The front wall of a sealed guitar speaker box carries a 12-inch driver, which the owner bolts on from the front after the box is closed. Sizes in mm.

- Fits a shell 490 x 390 inside. A groove 7 wide and 7 deep runs round all four shell walls, from 23.1 to 30.1 behind the front rim. At the corners it has room for a square tongue of up to 502 x 402.
- Inner face 30 behind the rim. The driver's rim stands 12 proud of this wall and must stay behind the shell's rim.
- Driver: centred opening of 279, eight bolts equally spaced on a 294.5 circle, any rotation.
- Eight M5 pronged nuts, pressed in from behind: barrel 6.7 across and 12 long, flange 15.
- Driver's shock load: 250 N in any direction.
- Airtight edges.
- 500 a year.

With the inner face fixed at 30 behind the rim, a 15 mm panel leaves a 15 recess for the driver's 12. It also holds the nuts' 12 mm barrels. Birch plywood is stiff enough: if the 55.5 strips above and below the opening carried the whole 250 N across 490, they would see 125 x 490 / 4 / 2,081 = 7.4 MPa.

A tongue 6.8 thick and 6 long runs round all four edges, flush with the inner face. It gives one continuous glue path, with 0.1 of play a side.

The bolt holes are 6.6, for a press fit on the nuts. Only 4.45 of wood is left between each hole and the opening, so the router drills the holes first and cuts the opening afterwards. The circle is turned by 22.5 degrees, which keeps holes off the vertical centre line, where the strips are narrowest. Everything is cut in one set-up.

The model, in FreeCAD:

```python
"""Baffle."""

import math

import FreeCAD as App
import Part
from FreeCAD import Vector

WIDTH = 520
HEIGHT = 420
PLY = 15
INNER_W, INNER_H = WIDTH - 2 * PLY, HEIGHT - 2 * PLY  # the panel, from shoulder to shoulder
GROOVE_W, GROOVE_DEPTH = 7, 7
TONGUE_PLAY, GLUE_ROOM = 0.2, 1
TONGUE_T, TONGUE_L = GROOVE_W - TONGUE_PLAY, GROOVE_DEPTH - GLUE_ROOM
OPENING_D = 279
BOLT_CIRCLE_D, BOLT_D, BOLTS = 294.5, 6.6, 8


def wall_blank():
    """The panel before its holes, with a tongue all round. Inner face at z = 0, 30 behind the shell's front rim; outer face up."""
    panel = Part.makeBox(INNER_W, INNER_H, PLY, Vector(-INNER_W / 2, -INNER_H / 2, 0))
    tongue = Part.makeBox(
        INNER_W + 2 * TONGUE_L,
        INNER_H + 2 * TONGUE_L,
        TONGUE_T,
        Vector(-INNER_W / 2 - TONGUE_L, -INNER_H / 2 - TONGUE_L, 0),
    )
    return panel.fuse(tongue).removeSplitter()


holes = [Part.makeCylinder(OPENING_D / 2, PLY)]
for i in range(BOLTS):
    angle = math.radians(180 / BOLTS + i * 360 / BOLTS)
    center = Vector(BOLT_CIRCLE_D / 2 * math.cos(angle), BOLT_CIRCLE_D / 2 * math.sin(angle), 0)
    holes.append(Part.makeCylinder(BOLT_D / 2, PLY, center))

baffle = wall_blank().cut(holes)

result = baffle
Part.show(result)
```
